The block that grips the left needle of a twin-needle spot welder and feeds it current. Positions: x left from the plane midway between the needles, y back from the rods' plane, z up from the block's top.

- Hangs on a rod at x 16, y 0, through an insulating bush. The rod's shoulder, 10 in diameter, bears on the bush's flange, which lies 1 thick on the block's top; an M4 screw in the rod's end draws a 14 mm insulating washer up against the underside. The bush's barrel, 10 in diameter and 19.8 long, must not be squeezed.
- A 4 mm guide pin is pressed in at x 9, y 12.
- Needle: 3 mm, its axis ending at x 2.5, y -19, z -53 and leaning 2° outward going up. The tip is ground 0.75 off that axis, so turning the needle sets the gap between the tips. Its top is at z -3. It must be changed and turned with one screw.
- A copper bar lies on the face x 27, with M4 screws at y 20 and 33, z -13.
- An equal block faces it across the plane, at up to 6 V.
- 67 N at the tip; 3,000 A in pulses, 200 A continuous. 300 a year.

It must conduct, hold threads and spring a little, so I choose brass and mill it from bar. At 20 high it is 0.2 taller than the bush's barrel, so the washer below lands on brass. Above, the rod's shoulder is no wider than the bore, and the flange carries the clamping in shear, over 10π x 1 = 31 mm². So the rod's M4 screw is tightened to 1 Nm only: its pull of about 1.25 kN makes 40 MPa, against some 130 for G10 across its layers, which must lie flat in the flange.

The inner face stays 1 mm from the centre plane. The needle's bore lies in a slit 0.8 wide that runs in to x 22. That leaves 5 mm of brass as a hinge and a front jaw 4.6 thick. One M4 screw at x 12 draws the jaw in and grips the needle over 17 mm; loosened, it lets the needle turn.

Behind the rod the block narrows to a tail 14 wide, with a 6 mm radius in the corner. Its 280 mm² of brass conducts about as well as 70 mm² of copper. The bar's two screws are tapped into its outer face.

The pin's hole is 3.98 for a press fit. Bores are drilled and reamed in a jig before slitting.

The model, in OpenSCAD:

```openscad
// Left holder. x runs right here, so the finished block lies at negative x; block() draws it on the right, to be mirrored.
// z = 0 is the block's top. ROD_SHOULDER, RAM_FOOT, HOLDER_TOP and TIP_H are heights from another level, 21 higher:
// the lower edge of the covers round the ram, which is the sliding body that carries both rods.

$fn = 96;
eps = 0.01;

STROKE = 25;
ROD_X = 16;
FOLLOW_UP = STROKE + 1;  // a needle lifts further than the ram descends, so the work never bears more than the springs' force
ROD_SHOULDER = -20;
RAM_FOOT = ROD_SHOULDER + FOLLOW_UP;  // the body's underside; the holders rise to it behind the covers
PIN_AT = [7, 12];
PIN_D = 4;
PIN_PRESS = 0.02;
INSULATOR_D = 10;
INSULATOR_FLANGE = 1;
HOLDER_TOP = ROD_SHOULDER - INSULATOR_FLANGE;
HOLDER_H = 20;
HOLDER_IN = 1;
HOLDER_OUT = 27;
HOLDER_FRONT = -24;
HOLDER_NECK = 16;
HOLDER_BACK = 40;
HOLDER_TAIL = 14;
HOLDER_NECK_R = 6;
CLAMP_SCREW_X = 12;
SLIT_W = 0.8;
SLIT_END = 22;
CLAMP_THREAD_L = 13.5;
BAR_THREAD_L = 9.5;
NEEDLE_D = 3;
NEEDLE_L = 50;
NEEDLE_Y = -19;
NEEDLE_X = 2.5;
NEEDLE_LEAN = 2;
TIP_H = -74;
BAR_SCREW_YS = [20, 33];
BAR_SCREW_DROP = RAM_FOOT / 2;  // under the holder's middle: a lead bar stays below covers and housing at full lift
PITCH = 0.7;      // M4
CLEARANCE = 4.5;  // M4

side = -1;
mid = -HOLDER_H / 2;

// A hole from the origin down along -z.
module drill(d, depth) {
    translate([0, 0, -depth])
        cylinder(d = d, h = depth + eps);
}

// A thread to that depth, in a hole that goes three pitches further.
module tap_blind(d, depth) {
    drill(d, depth);
    drill(d - PITCH, depth + 3 * PITCH);
}

// The needle's tip and lean, from the top of its holder on the machine's centre plane.
module needle_axis() {
    translate([NEEDLE_X, NEEDLE_Y, TIP_H - HOLDER_TOP])
        rotate([0, NEEDLE_LEAN, 0])
            children();
}

module holder_plan() {
    tail = HOLDER_OUT - HOLDER_TAIL;
    offset(r = -HOLDER_NECK_R)
        offset(delta = HOLDER_NECK_R)
            polygon([
                [HOLDER_IN, HOLDER_FRONT], [HOLDER_OUT, HOLDER_FRONT], [HOLDER_OUT, HOLDER_BACK],
                [tail, HOLDER_BACK], [tail, HOLDER_NECK], [HOLDER_IN, HOLDER_NECK]
            ]);
}

module block() {
    difference() {
        translate([0, 0, -HOLDER_H])
            linear_extrude(HOLDER_H)
                holder_plan();

        // needle slit
        translate([0, NEEDLE_Y - SLIT_W / 2, -HOLDER_H - eps])
            cube([SLIT_END, SLIT_W, HOLDER_H + 2 * eps]);

        // needle
        needle_axis()
            translate([0, 0, NEEDLE_L + HOLDER_H])
                drill(NEEDLE_D, NEEDLE_L);

        // clamp screw
        translate([CLAMP_SCREW_X, HOLDER_FRONT, mid])
            rotate([90, 0, 0]) {
                tap_blind(4, CLAMP_THREAD_L);
                drill(CLEARANCE, NEEDLE_Y - HOLDER_FRONT);
            }

        // rod insulator
        translate([ROD_X, 0, 0])
            drill(INSULATOR_D, HOLDER_H + eps);

        // lead bar screws
        for (y = BAR_SCREW_YS)
            translate([HOLDER_OUT, y, mid - BAR_SCREW_DROP])
                rotate([0, 90, 0])
                    tap_blind(4, BAR_THREAD_L);
    }
}

difference() {
    mirror([1, 0, 0])
        block();

    // pin
    translate([side * ROD_X + PIN_AT[0], PIN_AT[1], 0])
        drill(PIN_D - PIN_PRESS, HOLDER_H + eps);
}
```
